A toy robot's gearmotor hangs under its deck by this part. One design must serve the left and the right side, where the gearmotor is turned over. We need 10,000 a year for indoor use.

Datum: the wheel shaft's axis, on the gearbox's flat inner face.

- Deck underside: 14.5 mm above the axis. Two M3 screws come down through it, 7 mm inward of the face and 7.6 mm to either side of the axis. Nobody can reach a nut there.
- Gearbox: 22.8 mm high, centred on the axis, with two M3 through-bolts 7.7 mm behind the axis and 8.75 mm above and below it.
- A boss 4.2 mm wide stands on the face at axis height, from 7.9 mm ahead of the axis to the motor's housing, which starts at 14.1 mm.
- Pushing a wheel on loads the shaft with 40 N along its axis.

The screws arrive from above and no nut can be held, so the thread has to be in this part. At 10,000 a year a progressive die pays, and it can draw and tap the holes in the strip. I use 1.2 mm DC01 steel, zinc coated.

The shape is a Z. A 24 x 29 mm web lies on the gearbox, a 12 mm foot goes under the deck, and a short lip stiffens the lower edge. The drawn collars add 1.1 mm, which gives 2.3 mm of M3 thread, over four turns; flat sheet would give little more than two. The collars are 3.8 mm outside, because their steel has to come out of the hole: the 2.8 mm hole for a forming tap yields 7.4 mm³ of sheet, and each collar takes 5.7 mm³, which still leaves room for a 1.3 mm pierced hole to start from. At 4.2 mm outside, each would take 8.5 mm³, 1.1 mm³ more than there is.

To fit both sides, the web is symmetrical: bolt holes on either side of the axis, and a flared notch at both edges, so one notch always clears the boss.

The 40 N push acts 14.5 mm below the foot. That is 580 N mm on a section of 24 x 1.2² / 6 = 5.8 mm³, about 100 MPa, which this steel carries.

CAD program (OpenSCAD, mm):

```openscad
// Bracket. A Z of sheet: the web lies on the gearbox, the foot under the deck, and the lip stiffens the free edge.
// The origin is the wheel shaft's axis on the gearbox's inner face; Y is up, and Z points into the gearbox.

$fn = 96;
eps = 0.01;

M3 = 3;
M3_HOLE = 3.2;
BOLT_X = 7.7;
BOLT_PITCH = 17.5;
BRACKET_T = 1.2;
BRACKET_R = 1;
BRACKET_W = 24;
BRACKET_H = 29;
FOOT_L = 12;
BRACKET_LIP = 4.5;
FOOT_HOLE = 7;
FOOT_PITCH = 15.2;
BRACKET_BORE = 7;
BRACKET_CORNER = 2;
NOTCH_X = 7.3;
NOTCH_FLOOR = 4.4;
NOTCH_MOUTH = 9;
NOTCH_R = 1;
FOOT_COLLAR_D = 3.8;  // the foot's holes are drawn out and tapped, so a drive goes on and comes off from above; at 4.2 mm outside, a collar would need more steel than its hole yields
FOOT_COLLAR_H = 1.1;

top = BRACKET_H / 2;
t = BRACKET_T;

function arc(c, r, from, to, n = $fn / 4) =
    [for (i = [0:n]) let (a = from + (to - from) * i / n) c + r * [cos(a), sin(a)]];

// The bent sheet, seen along X; its free ends run past the outline.
module section() {
    foot_bend = [top - t - BRACKET_R, -t - BRACKET_R];
    lip_bend = [t + BRACKET_R - top, BRACKET_R];
    polygon(concat(
        [[top, -FOOT_L - eps]],
        arc(foot_bend, BRACKET_R + t, 0, 90),
        arc(lip_bend, BRACKET_R, 270, 180),
        [[t - top, BRACKET_LIP + eps], [-top, BRACKET_LIP + eps]],
        arc(lip_bend, BRACKET_R + t, 180, 270),
        arc(foot_bend, BRACKET_R, 90, 0),
        [[top - t, -FOOT_L - eps]]
    ));
}

// The sheet's width and the round corners of the foot and the lip, seen along Y.
module outline() {
    translate([-BRACKET_W / 2 + BRACKET_CORNER, -FOOT_L + BRACKET_CORNER])
        offset(r = BRACKET_CORNER)
            square([BRACKET_W - 2 * BRACKET_CORNER, FOOT_L + BRACKET_LIP - 2 * BRACKET_CORNER]);
}

module sheet() {
    intersection() {
        rotate([90, 0, 90])
            linear_extrude(BRACKET_W + 2 * eps, center = true)
                section();
        rotate([90, 0, 0])
            linear_extrude(BRACKET_H + 2, center = true)
                outline();
    }
}

module web_holes() {
    circle(d = BRACKET_BORE);
    for (x = [-BOLT_X, 0, BOLT_X], y = [-BOLT_PITCH / 2, BOLT_PITCH / 2])
        translate([x, y])
            circle(d = M3_HOLE);
}

// The flanks run on past the sheet's edge, so only the floor's corners are round in the part.
module notch() {
    run = 3 * NOTCH_R;
    slope = (NOTCH_MOUTH - NOTCH_FLOOR) / 2 / (BRACKET_W / 2 - NOTCH_X);
    end_x = BRACKET_W / 2 + run;
    end_y = NOTCH_MOUTH / 2 + run * slope;
    offset(r = NOTCH_R) offset(delta = -NOTCH_R)
        polygon([
            [NOTCH_X, NOTCH_FLOOR / 2],
            [NOTCH_X, -NOTCH_FLOOR / 2],
            [end_x, -end_y],
            [end_x, end_y]
        ]);
}

module at_foot_holes() {
    for (x = [-FOOT_PITCH / 2, FOOT_PITCH / 2])
        translate([x, top, -FOOT_HOLE])
            rotate([90, 0, 0])
                children();
}

difference() {
    union() {
        sheet();
        at_foot_holes()
            translate([0, 0, t / 2])
                cylinder(d = FOOT_COLLAR_D, h = t / 2 + FOOT_COLLAR_H);
    }
    translate([0, 0, -t - eps])
        linear_extrude(t + 2 * eps) {
            web_holes();
            // on each side of the robot, one of the two clears the gearbox's boss
            notch();
            mirror([1, 0]) notch();
        }
    at_foot_holes()
        translate([0, 0, -eps])
            cylinder(d = M3, h = t + FOOT_COLLAR_H + 2 * eps);
}
```
